A toy robot's dart launcher is a drum in two halves; this is the upper one. Distances y run rearward along the drum's axis, from a zero 15 behind its front edge.

- Lower half: radius 16.3, y −15 to 25, joined on the level plane through the axis. Its screws, 2.3 × 8, rise at y 7, 10 each side, in recesses 4.8 wide and 0.8 deep.
- Cradle: cemented round the underside of the lower half, y −8.7 to 2.7; its tips end 8.5 below the axis.
- End pieces: necks 24.8 across; flanges 27.4 × 1.3 with flats 25.6 apart, top and bottom, starting at y −13.4 and 22.1.
- Plunger, 9.8 across, slides between y −10 and 14. A spring round it pushes rearward on the drum at y 14, with up to 4.8 N.
- The dart's tail, 4 across, reaches y 23.
- Release: gate 14 wide, y 15.4 to 17.4; arm 2.4 wide, its top 13.5 above the axis; button 4.6 × 4 from y 2, top at 23.5. It sinks 2.2, and the drum must stop its return.
- 100,000 a year.

The halves must guide three moving things, so ribs do most of the work. All of them stand in the line of draw, and the piece is a plain ABS moulding without side cores.

Two rails along the axis are bored to 10.1 mm for the plunger; the lower half adds two more. A cross wall at y 14 takes the spring and has a hole for the dart's tail. A second wall stands behind the gate, so the gate slides between the two. It has 0.2 of play each side at the parting; the walls' draft of 0.6° narrows this to 0.06 at the gate's top, 13 above the axis.

The arm runs in a slot of the first wall, and the slot's roof, 13.5 above the axis, stops the release on its way up. The button passes through a hood that rises to 18.5. It stands 5 mm above the hood, more than its 2.2 of travel.

Grooves at both ends hold the flanges, and their flat roofs stop the end pieces from turning. Two posts take the screws and nest 0.8 into the lower half. The sight and the ridges beside the button are 1 to 2 mm high.

The part in FreeCAD (millimetres):

```python
"""Drum top."""

import math
import FreeCAD as App
import Part
from FreeCAD import Vector

WALL = 1.5  # all shells
RIB_DRAFT = 0.6  # ribs, bosses and bores
RIB = 1.1
PLAY = 0.2  # running clearance of moulded pieces
PILOT, POST = 1.8, 4.6  # diameters at a screw
NEST = 0.8  # the post's tip nests in the end of the well


def slope(degrees):
    return math.tan(math.radians(degrees))


def rect(x0, x1, y0, y1):
    return [(x0, y0), (x1, y0), (x1, y1), (x0, y1)]


def inset(points, by):
    """The polygon, anticlockwise, with every side moved inward."""
    if sum(a[0] * b[1] - a[1] * b[0] for a, b in zip(points, points[1:] + points[:1])) < 0:
        points = points[::-1]
    out = []
    for a, b, c in zip(points[-1:] + points, points, points[1:] + points[:1]):
        u = Vector(b[0] - a[0], b[1] - a[1], 0).normalize()
        v = Vector(c[0] - b[0], c[1] - b[1], 0).normalize()
        shift = Vector(-u.y - v.y, u.x + v.x, 0) * (by / (1 + u.dot(v)))
        out.append((b[0] + shift.x, b[1] + shift.y))
    return out


def outline(points, by, z):
    """A closed wire, inset, at height z."""
    spots = [Vector(x, y, z) for x, y in inset(points, by)]
    return Part.makePolygon(spots + spots[:1])


def tiers(points, levels):
    """A solid through copies of one outline; levels are (z, inset)."""
    return Part.makeLoft([outline(points, by, z) for z, by in levels], True, True)


def prism(points, z0, z1, draft, by=0):
    """The outline at z0, narrowing toward z1."""
    return tiers(points, [(z0, by), (z1, by + abs(z1 - z0) * slope(draft))])


def turned(profile, x=0, y=0):
    """A solid of revolution about z through (radius, z) points."""
    spots = [Vector(r, 0, z) for r, z in profile]
    section = Part.Face(Part.makePolygon(spots + spots[:1]))
    solid = section.revolve(Vector(0, 0, 0), Vector(0, 0, 1), 360)
    solid.rotate(Vector(0, 0, 0), Vector(0, 0, 1), 100)
    solid.translate(Vector(x, y, 0))
    return solid


def peg(x, y, d, z0, z1, draft=RIB_DRAFT):
    """A round peg, d across at z0 and narrowing toward z1."""
    return turned([(0, z0), (d / 2, z0), (d / 2 - abs(z1 - z0) * slope(draft), z1), (0, z1)], x, y)


def lying(profile, y=0, way=1):
    """A solid of revolution about the y axis; profile is (radius, distance from y), counted forward or back by way."""
    side = Vector(-0.6 * way, 0, -0.8)
    spots = [Vector(0, y + way * s, 0) + side * r for r, s in profile]
    section = Part.Face(Part.makePolygon(spots + spots[:1]))
    return section.revolve(Vector(0, y, 0), Vector(0, way, 0), 360)


def rod(d, s0, s1, y=0):
    return lying([(0, s0), (d / 2, s0), (d / 2, s1), (0, s1)], y)


def hollow(rooms, features):
    """What is cut from the body of a half shell: all beyond the parting, and its rooms less the bosses and ribs that stand in them."""
    beyond = Part.makeBox(600, 600, 200, Vector(-300, -300, -200))
    return beyond.fuse(rooms).cut(features)


def post(x, y, tip):
    return peg(x, y, POST, tip, 48, -RIB_DRAFT)


def rib(points, tip):
    return prism(points, tip, 48, -RIB_DRAFT)


def pilot(x, y, tip, depth):
    """The core hole of a post, with a lead-in."""
    return turned([
        (0, tip - 1),
        (PILOT / 2 + 0.25, tip - 1),
        (PILOT / 2 + 0.25, tip),
        (PILOT / 2, tip + 0.3),
        (PILOT / 2 - depth * slope(0.5), tip + depth),
        (0, tip + depth),
    ], x, y)


DRUM_R = 16.3
DRUM_FRONT = -15
DRUM_REAR = 25
DRUM_MOUTH, DRUM_FLANGE, DRUM_SETBACK = 12.4, 13.7, 3  # its origin lies so far behind the middle of the cradle
DRUM_SCREWS = [(10, 7), (-10, 7)]
TAIL_D = 4
TAIL_KNOB = 4.6
DART_TAIL = 22  # loaded and latched
BUTTON_Y = 2
BUTTON_LONG = 4
BUTTON_HALF = 2.3
GATE_THICK = 2
GATE_TOP = 13.5
GATE_ARM = 2.4
GATE_Y = DART_TAIL - TAIL_KNOB - GATE_THICK
GUIDES = [GATE_Y - PLAY - 1.2, GATE_Y + GATE_THICK + PLAY]  # cross walls before and behind the gate; the first seats the spring
PLUNGER_D = 9.8
CRADLE_HALF = 5.7


def drum_room(wall):
    a, b, r = DRUM_FRONT + wall, DRUM_REAR - wall, DRUM_R - wall
    if wall:
        outer = [(0, a - 0.5), (r - 0.9, a), (r - 0.3, a + 0.8), (r - 0.3, b - 0.8), (r - 0.9, b), (0, b + 0.5)]
    else:
        c, d = [way * (CRADLE_HALF + 0.1) - DRUM_SETBACK for way in (-1, 1)]  # seat of the cradle
        outer = [(0, a - 0.5), (14.8, a), (16, a + 1.2), (16, -12.4), (15.6, -11.9), (15.6, -11.3), (16.8, -10.5),
                 (16.8, c - 0.4), (r, c), (r, d), (16.8, d + 0.4), (16.8, 9), (16.1, 9.8),
                 (16.1, 19.5), (16.7, 20.2), (16.7, b - 1.5), (15.2, b), (0, b + 0.5)]
    hood = tiers(rect(-7, 7, -3.5, 13), [(10, wall), (17.3 - wall / 2, wall + 0.3), (18.5 - wall, wall + 1.2)])
    return [lying(outer), hood]


def drum_seats():
    """Grooves for the flanges of face and cap; the flanges' flats key them."""
    seats = []
    r = DRUM_MOUTH + 0.1
    for y, way in ((DRUM_FRONT, 1), (DRUM_REAR, -1)):
        groove = lying([(0, -2), (r, -2), (r, 1.45), (DRUM_FLANGE + 0.1, 1.55), (DRUM_FLANGE + 0.1, 2.95),
                        (r, 3.05), (r, 4.4), (0, 4.4)], y, way)
        seats.append(groove.common(prism(rect(-20, 20, -30, 30), -r - 0.4, r + 0.4, 0)))
    return seats


# side plates over the cradle's tips
plates = rod(2 * DRUM_R + 2, -4.6, 4.6, -DRUM_SETBACK).common(prism(rect(-20, 20, -9, 9), -8.3, 8.3, 0))
body, hood = drum_room(0)
drum = body.fuse([hood, plates])

# sight and button guards
sight = tiers(rect(-2.2, 2.2, -13, -3), [(14.5, 0), (17.2, 0.1), (17.9, 0.8)])
guards = [tiers(rect(x - 0.9, x + 0.9, -1, 11), [(18, 0), (19.4, 0.35)]) for x in (-4.3, 4.3)]
drum = drum.fuse([sight] + guards)

# panels round the breech
breech = rod(2 * DRUM_R + 0.6, 10.6, 18.8)
panels = [breech.common(prism(rect(s * x0, s * x1, 9, 20), 2, 20, 0))
          for s in (1, -1) for x0, x1 in ((8.2, 11.2), (13.6, 15.2))]
drum = drum.fuse(panels)

walls = [rib(rect(-17, 17, y, y + 1.2), 0) for y in GUIDES]
walls += [rib(rect(-17, 17, y, y + 3.4), 0) for y in (DRUM_FRONT + 0.8, DRUM_REAR - 4.2)]
walls += [rib(rect(s * 3, s * (3 + RIB), DRUM_FRONT + 3, GUIDES[0] + 0.5), 0) for s in (1, -1)]  # rails
bosses = [post(x, y, -NEST) for x, y in DRUM_SCREWS]
holes = [pilot(x, y, -NEST, 10.4) for x, y in DRUM_SCREWS]
barrel = lying([
    (0, DRUM_FRONT),
    (PLUNGER_D / 2 + 0.15, DRUM_FRONT),
    (PLUNGER_D / 2 + 0.15, GUIDES[0]),
    (TAIL_D / 2 + 0.8, GUIDES[0]),
    (TAIL_D / 2 + 0.4, GUIDES[0] + 0.4),
    (TAIL_D / 2 + 0.4, DART_TAIL),
    (0, DART_TAIL),
])
drum = drum.cut([hollow(drum_room(WALL), walls + bosses)] + holes + drum_seats() + [barrel])

# for the button and its arm
button = prism(rect(-BUTTON_HALF, BUTTON_HALF, BUTTON_Y, BUTTON_Y + BUTTON_LONG), 19, 14, -0.8, by=-PLAY)
arm = prism(rect(-GATE_ARM / 2, GATE_ARM / 2, GUIDES[0] - 0.5, GATE_Y), GATE_TOP, -1, -RIB_DRAFT, by=-PLAY)
drum = drum.cut([button, arm])

result = drum
Part.show(result)
```
